The robot's hull is an open steel tub, 420 mm wide and 900 mm long outside, with side walls of 4 mm and end walls of 2.5 mm. It needs a seat along its top edge for the lid.

Measured from the tub's middle, the lid has ten downward M6 studs in two rows at x ±223 mm. The end studs stand 12 mm inside the tub's ends, and the pitch is 219 mm. Their nuts sit below the seat on washers of 18 mm. A foam ring, 418 × 898 mm outside and 15 mm wide, lies on the seat inside the studs. Round each stud a steel ring, 18 mm outside with a bore of 9 mm, is welded on the seat and carries the lid 4 mm above it. Fitters reach into the tub from above when the lid is off.

The worst load is 500 N coming down at one stud. Mud and water reach the outside. Thirty a year.

One flat ring does both jobs: its inner part carries the foam, and its outer part takes the studs. It is laser-cut from S235 plate, welded to the tub and powder-coated with it.

Outside it measures 468 × 900 mm, which leaves 2 mm beyond the washers. The opening is 386 × 850 mm. That supports the foam's whole width and leaves the tub as wide open as the foam allows.

Thickness follows from the stud's lever of 13 mm outside the wall. 500 N gives 6,500 N mm. On a strip only as wide as the washer, 4 mm plate sees 6,500 / 48 = 135 MPa. With 3 mm it would be 241 MPa, above the yield of S235.

The stud holes are 8 mm, so ten M6 studs in a large folded lid can find their places together.

The laser leaves sharp edges, with no break at all. Fitters can cut their arms on such an opening, and powder runs thin there. So the edges of the ring's opening and outline are broken by 0.3 mm, top and bottom, before it is welded in. The flat that is left reaches 1.7 mm beyond the washers and 0.7 mm beyond the foam.

CAD program (CadQuery, mm):

```python
"""Tub rim. Its underside lies at z = 0, and the tub's middle at y = -10."""

import cadquery as cq

SIDES = (-1, 1)
STUD_HOLE = 8
EDGE_BREAK = 0.3      # on the opening and the outline, before the ring is welded in
TUB_FRONT = -460
TUB_REAR = 440
RIM_T, RIM_HALF, RIM_OPENING, RIM_END = 4, 234, 193, 25
DECK_STUD_X, DECK_STUD_END, DECK_STUD_ROW = 223, 12, 5      # their nuts lie under the rim, outside the gasket
DECK_STUDS = [(s * DECK_STUD_X, TUB_FRONT + DECK_STUD_END + k * (TUB_REAR - TUB_FRONT - 2 * DECK_STUD_END) / (DECK_STUD_ROW - 1)) for s in SIDES for k in range(DECK_STUD_ROW)]


def rounded(w, h, r, at=(0, 0)):
    """A plate of the rim's thickness with rounded corners."""
    return (
        cq.Workplane("XY", origin=(at[0], at[1], 0))
        .rect(w, h)
        .extrude(RIM_T)
        .edges("|Z")
        .fillet(r)
    )


length, middle = TUB_REAR - TUB_FRONT, (0, (TUB_FRONT + TUB_REAR) / 2)
stud_holes = cq.Workplane("XY").pushPoints(DECK_STUDS).circle(STUD_HOLE / 2).extrude(RIM_T)

result = (
    rounded(2 * RIM_HALF, length, 4, middle)
    .cut(rounded(2 * RIM_OPENING, length - 2 * RIM_END, 6, middle))
    .faces("|Z")
    .edges()
    .chamfer(EDGE_BREAK)
    .cut(stud_holes)
)
```
